Three joints of a robot arm each need a flexible cover, 3,000 a year in all, that hides a row of screws and also keeps dust and splashes out of the gap to the neighbouring housing, which turns up to 270° each way at 180°/s. Measured along the joint from the edge of a fixed 118 mm ring, the seat is a collar 113 mm across; sixteen M4 countersunk heads, 9 mm wide, are centred 4.6 mm along it. The turning housing begins at 9.2 mm with a greased, machined nose 116 mm across and 2 mm long, then steps up to 118 mm, and the cover should lie level with both neighbours.

One NBR ring does both jobs: its body grips the collar, and a lip closes the turning gap. NBR suits the grease, and compression moulding gives a closed ring.

The body is 7.7 mm wide and 2.5 mm thick. It is moulded with a 111.9 mm bore, 1 % under the collar, so it holds by its own stretch and then lies flush at 118 mm.

The lip runs on for another 3 mm, 0.9 mm thick at its root so that it bends easily. It laps the nose by 1.5 mm, and a small bead at its tip is lifted 0.4 mm by it. Because it presses radially, the contact depends on the nose's diameter and not on how far apart the two housings end up; 0.5 mm of nose is left beyond the tip. Rubbing speed is only π × 0.058 = 0.18 m/s.

CAD program (CadQuery, mm):

```python
"""Large band."""

import cadquery as cq

BAND_STRETCH = 0.01
LIP_T, LIP_L, LIP_LAP, LIP_PRESS = 0.9, 3, 1.5, 0.4  # a joint band's lip: thick, long, over the housing's nose, lifted by it
NOSE_STEP = 1

# Where two modules meet: a sleeve over a pilot, and a ring of radial screws under a rubber band. At a joint the band's lip starts over the screw heads and ends beyond them.
heads = 9.2
band_w = heads + LIP_LAP
band_t = 2.5
seam_r = 59
floor_r = seam_r - band_t


def band_radii(floor_r, r):
    """Bore and outside as moulded: the whole section is drawn in by the stretch, and lies flush once it is on."""
    return [radius - BAND_STRETCH * floor_r for radius in (floor_r, r)]


(bore, r), root, tip = band_radii(floor_r, seam_r), band_w - LIP_L, band_w
bead = r - NOSE_STEP - LIP_PRESS

result = (
    cq.Workplane("XZ")
    .moveTo(bore, 0)
    .lineTo(r - 0.5, 0)
    .tangentArcPoint((r, 0.5), relative=False)
    .lineTo(r, root)
    .lineTo(r - LIP_PRESS, tip)
    .lineTo(bead + 0.25, tip)
    .lineTo(bead, tip - 0.25)
    .lineTo(bead, tip - 0.5)
    .lineTo(bead + 0.25, tip - 0.9)
    .lineTo(r - LIP_T, root)
    .lineTo(bore, root)
    .close()
    .revolve(360, (0, 0, 0), (0, 1, 0))
)
```
